A floor-standing test rig of about 120 kg needs a beam across each end of its base, joining two side members to two legs; four beams are needed a year. Measured from one end of the beam, the side members butt against its inner face at 39.5 and 656.5 mm; each is 45 mm wide and 90 mm high, with two M12 threaded bores in its end, 22.5 mm above and below mid-height. The legs, 45 mm square with an M12 bore in the top, stand under it at 25 and 805 mm, and either may carry 900 N when the rig is pushed toward a corner. On one of the two beams a base plate is also held down from above by M8 screws at 180 and 480 mm.

The far leg stands 148.5 mm beyond its side member, so 900 N there bends the beam with 134 N m. I use 90 x 45 mm slotted profile in 6063-T6, set on edge so that its 90 mm height takes the bending. It is sawn to 830 mm, which covers both legs with 2.5 mm to spare at each end.

The slots make the joints: a screw's head slides behind the slot's lips and its thread goes into the neighbour's core bore, so nothing is welded. Such a head faces into the profile, and a key must reach it from the opposite side. Hence the 9.5 mm holes right through: two at each side member, across the 45 mm, and one above each leg, down through the 90 mm. The base plate's nuts slide in the top slot and need no holes.

The part in FreeCAD (millimetres):

```python
"""End member. Runs past the side members to the legs.
z runs along the beam, from the end that its places are measured from; x points up in the rig."""

import FreeCAD as App
import Part
from FreeCAD import Vector

X = Vector(1, 0, 0)
Y = Vector(0, 1, 0)
Z = Vector(0, 0, 1)


def corners(a, b):
    return [(i * a, j * b) for j in (-1, 1) for i in (-1, 1)]


CELL, SLOT, LIP, SLOT_DEEP, CORE = 45, 10, 6, 13, 10.2
KEY_WAY_D = 9.5
NEAR_Y, FAR_Y = -178, 304  # inner faces of the two posts on the rig's base; counted from the rig's own zero, the beam begins at -330
END_Y = (-330, 500)
BASE_Y = (NEAR_Y - 2 * CELL, FAR_Y)  # between the side members
SIDE_Y = (BASE_Y[0] - CELL / 2, BASE_Y[1] + CELL / 2)
LEG_Y = (END_Y[0] + 25, END_Y[1] - 25)
CORES = (-CELL / 2, CELL / 2)


def prism(points, length):
    outline = [Vector(x, y, 0) for x, y in points]
    return Part.Face(Part.makePolygon(outline + outline[:1])).extrude(Z * length)


def rounded_bar(x, y, width, height, radius, length):
    """A bar along z with rounded edges, centred on x, y."""
    bar = Part.makeBox(width, height, length, Vector(x - width / 2, y - height / 2, 0))
    return bar.makeFillet(radius, [e for e in bar.Edges if e.BoundBox.ZLength > length / 2])


def t_slot(length, width=SLOT, lip=LIP, deep=SLOT_DEEP):
    """A slot that opens at y = 0 and reaches toward -y."""
    side = [(width / 2, 1), (width / 2, -lip), (width, -lip), (width, 3 - deep), (width - 3, -deep)]
    return prism(side[::-1] + [(-x, y) for x, y in side], length)


def profile(cells, length):
    """45 x 45, or 90 along x by 45."""
    cores = CORES if cells == 2 else (0,)
    origin = Vector(0, 0, 0)
    slot = t_slot(length)
    cuts = []
    for c in cores:
        for a in (0, 180):
            cuts.append(slot.translated(Vector(0, CELL / 2, 0)).rotated(origin, Z, a).translated(Vector(c, 0, 0)))
        cuts.append(Part.makeCylinder(CORE / 2, length, Vector(c, 0, 0)))
    for a in (90, 270):
        cuts.append(slot.translated(Vector(0, cells * CELL / 2, 0)).rotated(origin, Z, a))
    for x, y in corners(cells * CELL / 2 - 6.25, CELL / 2 - 6.25):
        cuts.append(rounded_bar(x, y, 8.5, 8.5, 1, length))
    if cells == 2:
        side = [(10.5, -20.5), (10.5, -11), (14, -7.5), (14, 7.5), (10.5, 11), (10.5, 20.5)]
        cuts.append(prism(side + [(-x, y) for x, y in side[::-1]], length))
    return rounded_bar(0, 0, cells * CELL, CELL, 3, length).cut(cuts)


p = profile(2, END_Y[1] - END_Y[0])
holes = [Part.makeCylinder(KEY_WAY_D / 2, CELL + 1, Vector(c, CELL / 2, y - END_Y[0]), -Y) for y in SIDE_Y for c in CORES]
holes += [Part.makeCylinder(KEY_WAY_D / 2, 2 * CELL + 1, Vector(CELL, 0, y - END_Y[0]), -X) for y in LEG_Y]

result = p.cut(holes).removeSplitter()
Part.show(result)
```
